A slide table's stroke is set by hand with this bolt, which runs through a fixed holder tapped M8 × 1 over 9.5 mm and is locked by a 3 mm nut on the holder's front. Measured from that front face, its rear end stands at 9.5 mm for full stroke and must advance 10 mm further, turned from the front by a 4 mm hexagon key. The rear end carries a snap-in urethane tip with a 6.5 mm head, a 4.1 mm stem and a barb 4.8 mm across and 1.5 mm long, which grips behind a lip 1.5 mm thick. Blows of 470 N arrive along the axis; 6,000 a year, for dry indoor use.

The whole length is thread with a socket in one end and a seat in the other, which suits heading from wire and thread rolling. C10C steel forms easily, and nickel plating keeps rust off the thread.

The bolt is 37 mm long. With the stroke cut to nothing, 17.5 mm still stands ahead of the holder, so there is always thread for the nut. One turn moves the stop by 1 mm. The socket is 4 mm deep.

The tip's seat is 4 mm across and 3.1 mm deep, so the stem rests on its floor while the head lies on the bolt's end face. Behind the 1.5 mm lip a turned groove of 4.9 mm lets the barb spring out. That groove is the weakest section. Between it and the thread's root of 6.8 mm there are 17 mm², so 470 N makes about 27 MPa.

The part in CadQuery (millimetres):

```python
"""Stop bolt. It stands on z = 0 with its front end, the socket's, down; z runs to the rear, where the tip sits."""

import math

import cadquery as cq

lead_in = 0.3
edge_break = 0.2
barb_h = 0.4
barb_l = 1.5
barb_play = 0.1
bolt_d = 8
bolt_l = 37
bolt_chamfer = 0.6
bolt_socket = 4
bolt_socket_l = 4
tip_seat_d, tip_lip, tip_groove_w = 4, 1.5, 1.1  # the head lies on the bolt's end, and the stem on the seat's floor
tip_seat_l, tip_groove_d = tip_lip + barb_play + barb_l, tip_seat_d + 2 * barb_h + barb_play


def eased_hole(body, d, depth, ease=lead_in):
    return body.cskHole(d, d + 2 * ease, 90, depth)


def hex_socket(flats, z, depth):
    corners = flats / math.cos(math.radians(30))
    return cq.Workplane("XY", origin=(0, 0, z)).polygon(6, corners).extrude(depth)


bolt = (
    cq.Workplane("XY")
    .circle(bolt_d / 2)
    .extrude(bolt_l)
    .edges("%CIRCLE")
    .chamfer(bolt_chamfer)
    .cut(hex_socket(bolt_socket, 0, bolt_socket_l))
)
bolt = eased_hole(
    bolt.faces(">Z").workplane(origin=(0, 0, bolt_l)), tip_seat_d, tip_seat_l, edge_break
)
groove = (
    cq.Workplane("XY", origin=(0, 0, bolt_l - tip_lip))
    .circle(tip_groove_d / 2)
    .extrude(-tip_groove_w)
)

result = bolt.cut(groove)
```
